A robot's drive wheel has its motor inside a rim that is open on the outer side. This part closes the rim and carries the wheel's outer bearing.

- Datum: the rim's outer end face, on the wheel's axis. The rim has a bore of 89.02 mm, an outside of 108 mm, and six M3 threads on a 97 mm circle.
- Bearing: 15 × 28 × 7 mm, from 5 mm inside the datum to 2 mm outside. Its inner ring slides on the fixed shaft, which ends 1.5 mm outside.
- The motor's windings reach to 1.5 mm inside, between radii of 24 and 35.5 mm. The rotor ends 5.5 mm inside, at the bore's wall. So does the stator's core, which stands still, between radii of 9 and 39 mm.
- Nothing may stand more than 7.5 mm outside, where the body's rubbing strip ends.
- The bearing carries 90 N steadily and 450 N over sills, at 150 rpm.
- Wet floors with detergent; water mustn't reach the bearing from outside.
- 4,000 a year.

Bearing and rim must share one axis, or the rotor runs out against the stator. I therefore put the bearing's seat and a locating spigot on the same piece, and turn both in one set-up. The spigot is 88.96 mm across and enters the rim by 2.5 mm, which stops short of the rotor.

The shaft is fixed and the inner ring slides, so the outer ring is the one to hold: its seat is 27.98 mm, a press fit, in a hub with a 4 mm wall. A shallow relief behind the seat keeps the inner ring and the shaft's end clear.

The centre is closed, so there is no outer seal to wear. It bulges to 5.5 mm outside the rim's face, within the limit, and keeps about 3 mm of metal over the shaft. The 3 mm flange takes six screws. Dry, it would meet the rim metal to metal, and water could creep through that joint and the spigot's 0.03 mm gap to the bearing. Before the disc is screwed on, its flange therefore gets an unbroken bead of anaerobic flange sealant on the 2.3 mm of face between the spigot and the screw holes, which also stops water that comes in past the screws. The sealant cures in the closed joint and leaves the flange seated on the rim. Whoever opens the wheel cleans both faces and lays a new bead.

At 4,000 a year, die casting in A380 gives the thin shape, and only the fits, the faces that seat on the rim and the bearing, and the holes are machined.

The part in CadQuery (millimetres):

```python
"""Wheel disc. z runs outward from the rim's inner end face; the brief's datum, the outer end face, is at z = 41.5 (RIM_END)."""

import cadquery as cq

CLEAR = {3: 3.4, 3.5: 4.2, 4: 4.5, 5: 5.5}  # clearance holes
TYRE_W = 43
DISC_D = 104
DISC_PCD = 97
ROTOR_D = 89
WHEEL_BEARINGS = (5, 36.5)

WHEEL_SEAT_R = 13.99  # N7 for a 6902 bearing
RIM_END = TYRE_W - 1.5

face, low, floor = TYRE_W + 1.5, WHEEL_BEARINGS[1], WHEEL_BEARINGS[1] + 7
spigot = ROTOR_D / 2 - 0.02
disc_profile = [
    (0, face + 2.5),
    (41, face + 2.5),
    (44.5, face),
    (DISC_D / 2 - 0.6, face),
    (DISC_D / 2, face - 0.6),
    (DISC_D / 2, face - 3),
    (spigot, face - 3),
    (spigot, face - 5.5),
    (41.5, face - 5.5),
    (41, face - 0.5),
    (18.5, face - 0.5),
    (18, low),
    (WHEEL_SEAT_R, low),
    (WHEEL_SEAT_R, floor),
    (12, floor),
    (11.9, face - 0.5),
    (0, face - 0.5),
]

disc = (
    cq.Workplane("XZ")
    .polyline(disc_profile)
    .close()
    .revolve(360, (0, 0, 0), (0, 1, 0))
    .edges("%CIRCLE")
    .filter(lambda e: abs(e.radius() - 18.5) < 1e-3)
    .fillet(1)
)

# the flange's face gets its bead of sealant inside these
disc = (
    disc.copyWorkplane(cq.Workplane("XY", origin=(0, 0, RIM_END + 3)))
    .polarArray(DISC_PCD / 2, 30, 360, 6)
    .hole(CLEAR[3], 3)
)

result = disc
```
